A camera under the robot's lid checks what is in the cargo bin, and it needs a mount. Lengths are from the robot's middle, forward positive, and depths from the underside of the lid's plastic inner skin. The lens front must be at −135, 27 deep, looking forward and 35° down. The camera has a 24 × 22 mm body, which ends 22 behind the lens front, and two ears 2 mm thick, 32 apart sideways, whose backs lie 12 behind the lens front. Its 3 mm cable comes through a 16 mm square opening in the skin at −163.

The bin's rear wall is at −205, and tall boxes pass underneath, so stay within 40 of the skin. The lid swings 80° and slams at times. Please don't pierce the skin again. 100 a year.

The 35° view makes this a wedge: a flat top against the skin and a face square to the lens. A pocket at that angle is awkward to mould or mill, so I print it in PA12 and leave it unpainted.

The wedge is 46 mm wide and hangs 33 mm down at its lowest corner, inside the 40 allowed. The edges that run across it are rounded, as boxes may brush it, but those round its two sides are still square: round them by 2 mm too, except along the skin, before it is printed. Its top is 53 mm long, about 2,100 mm² where the cable opening and the pocket's back corner haven't broken through, enough to bond it without new holes in the skin.

The camera goes in from the front. Its body drops into a 25 × 23 mm pocket, 26 deep, and two small tapping screws through the ears bite into 2.3 mm holes. The cable opening continues 12 mm down from the top and breaks into the back of the pocket.

The model, in build123d:

```python
"""Lid camera housing. The camera goes in from the front, and its ears are screwed to the face.
y runs forward from the robot's middle and z up from the ground; the underside of the lid's inner skin is at z = 731.2."""

import math
from build123d import *

SEAT_DEPTH = 10
EAR_PITCH = 32
INNER_TOP = 734
INNER_WALL = 2.8
LID_CAMERA_Y, LID_CAMERA_Z, LID_CAMERA_TILT, LID_LEAD_Y, LID_LEAD_HOLE = -135, 704, 35, -163, 16
DOWN = (Align.CENTER, Align.CENTER, Align.MAX)
CUT = Mode.SUBTRACT


def outline(*points):
    """A face through the points. A third number rounds that corner; a negative one chamfers it."""
    corners = []
    for before, point, after in zip(points[-1:] + points[:-1], points, points[1:] + points[:1]):
        here, size = Vector(*point[:2]), point[2] if len(point) > 2 else 0
        back, on = ((Vector(*other[:2]) - here).normalized() for other in (before, after))
        half = math.radians(back.get_angle(on)) / 2
        run = size / math.tan(half) if size > 0 else -size
        middle = here + (back + on).normalized() * (size / math.sin(half) - size) if size > 0 else None
        corners.append((here + back * run, middle, here + on * run))
    edges = []
    for (start, middle, end), (following, _, _) in zip(corners, corners[1:] + corners[:1]):
        if (end - start).length > 1e-6:
            edges.append(Edge.make_line(start, end) if middle is None else Edge.make_three_point_arc(start, middle, end))
        if (following - end).length > 1e-6:
            edges.append(Edge.make_line(end, following))
    face = Face(Wire(edges))
    return face if face.normal_at().Z > 0 else -face


def rounded(width, height, radius, z=0):
    """A rectangle with round corners, at that height."""
    x, y = width / 2, height / 2
    return outline((x, y, radius), (-x, y, radius), (-x, -y, radius), (x, -y, radius)).translate((0, 0, z))


def pair(pitch):
    return [(-pitch / 2, 0), (pitch / 2, 0)]


def facing(origin, way):
    """A place whose z points along way."""
    way = Vector(way)
    return Plane(origin, x_dir=(1, 0, 0) if abs(way.Z) > 0.99 else Vector(0, 0, 1).cross(way), z_dir=way).location


def inward(depth):
    return Pos(0, 0, -depth)


def lid_lead_hole(z):
    return Pos(0, LID_LEAD_Y) * rounded(LID_LEAD_HOLE, LID_LEAD_HOLE, 6, z)


LID_CAMERA = facing((0, LID_CAMERA_Y, LID_CAMERA_Z), Vector(0, 1, 0).rotate(Axis.X, -LID_CAMERA_TILT))

top, face = INNER_TOP - INNER_WALL, LID_CAMERA * inward(SEAT_DEPTH + 2)
low, high = ((face * Pos(0, up)).position for up in (-17, 17))
side = [(LID_CAMERA_Y - 50, top), (LID_CAMERA_Y - 46, low.Z + 14, 6), (low.Y, low.Z, 3), (high.Y, high.Z, 3), (high.Y + 3, top)]
with BuildPart() as housing:
    extrude(Plane.YZ * outline(*side), EAR_PITCH / 2 + 7, both=True)
    with Locations(face):
        Box(25, 23, 26, align=DOWN, mode=CUT)
        with Locations(*pair(EAR_PITCH)):
            Hole(1.15, 9)
    extrude(lid_lead_hole(top), -12, mode=CUT)

result = housing.part
```
